This is one side wall of an air cylinder's housing. It also holds the cylinder's base pin and braces the column. Datum: column axis, with z from the foot plate's top.

The 60 mm square column has its front face at x −30 and a weld round its base. The cylinder, with 90 mm square caps, is centred on x −90 and rocks on a 16 mm pin at z 15. Its ports face this wall at x −112, z 27 and 461, and take elbows with 15 mm bodies. A removable cover fits outside: inner side face at y 52, reaching back to x −124, inner front face at x −148, lid underside at z 495. Its M6 screws sit at x −135, z 69 and 425.

The pin pulls up with 3.33 kN and pushes down with 1.77 kN, shared with the opposite wall. 1,500 a year, for a wet workshop.

The wall is an L of 4 mm S355, laser-cut and folded once at an 8 mm inside radius. The long side stands at y 48 to 52, 3 mm clear of the caps so that the cylinder can rock. The short side turns in across the column's front face and overlaps it by 13 mm, where it is welded. The foot edge is welded too, so the wall stiffens the column's base.

Half the pull on the 16 mm pin hole gives 1,665 / (16 × 4) = 26 MPa bearing stress. Four millimetres also gives the M6 cover screws four turns of thread.

Two 22 mm windows leave 3.5 mm round each elbow's body. An 8 mm high notch at the bottom of the short side clears the column's weld. A 6 mm fillet runs on round the column's 9 mm corner and reaches y 33 there, so the notch runs to y 36. If it ended at y 30, level with the column's side, it would be 3 mm too short and the wall would stand on the weld. The wall is 493 mm tall, 2 mm below the lid, and its front edge stops 3 mm short of the cover. It is powder coated after welding, with holes masked.

CAD program (CadQuery, mm):

```python
"""Far shroud. Here z = 0 lies 35 mm below the foot plate's top."""

import cadquery as cq

SHEET = 2  # the cover's thickness
BRACKET_T = 20
FOOT_T = 15
FOOT_TOP = BRACKET_T + FOOT_T
COLUMN = 60
AXIS_X = -90  # of the cylinder
STROKE = 360
LOWER_CAP_H = 35
SPIGOT_H = 10
PISTON_H = 28
BUMPER_T = 3
PORT_X = -22
PORT_OFFSET = 10
BASE_PIN_D = 16
BASE_PIN_Z = 50
BARREL_L = STROKE + PISTON_H + 2 * (SPIGOT_H + BUMPER_T)
BARREL_Z = FOOT_TOP + 2 + LOWER_CAP_H
BARREL_TOP = BARREL_Z + BARREL_L
PORT_Z = (BARREL_Z - PORT_OFFSET, BARREL_TOP + PORT_OFFSET)
SHROUD_X = (-150, -COLUMN / 2)
SHROUD_Y = 52
SHROUD_TOP = 532
CHEEK_T = 4
CHEEK_R = 8
CHEEK_END = 17
PORT_WINDOW = 22
LAP_SCREW_X = -135
LAP_SCREW_Z = (104, 460)

# It is stitched to foot and column, clear of the cover's lap.
x0 = SHROUD_X[0] + 2 * SHEET + 1
x1 = SHROUD_X[1]
bend = CHEEK_R + CHEEK_T
cheek = (
    cq.Workplane("XY", origin=(0, 0, FOOT_TOP))
    .moveTo(x0, SHROUD_Y)
    .lineTo(x1 - bend, SHROUD_Y)
    .tangentArcPoint((x1, SHROUD_Y - bend), relative=False)
    .lineTo(x1, CHEEK_END)
    .lineTo(x1 - CHEEK_T, CHEEK_END)
    .lineTo(x1 - CHEEK_T, SHROUD_Y - bend)
    .tangentArcPoint((x1 - bend, SHROUD_Y - CHEEK_T), relative=False)
    .lineTo(x0, SHROUD_Y - CHEEK_T)
    .close()
    .extrude(SHROUD_TOP - 2 * SHEET - FOOT_TOP)
)

# for the column's weld, which runs on round the corner
weld = cq.Workplane("XY", origin=(x1 - CHEEK_T, 0, FOOT_TOP)).box(
    CHEEK_T, COLUMN / 2 + 6, 8, centered=False
)

holes = (
    cq.Workplane("XZ", origin=(0, SHROUD_Y, 0))
    .pushPoints([(LAP_SCREW_X, z) for z in LAP_SCREW_Z])
    .circle(6 / 2)
    .pushPoints([(AXIS_X, BASE_PIN_Z)])
    .circle(BASE_PIN_D / 2)
    .pushPoints([(AXIS_X + PORT_X, z) for z in PORT_Z])
    .circle(PORT_WINDOW / 2)
    .extrude(CHEEK_T)
)

result = cheek.cut(weld).cut(holes)
```
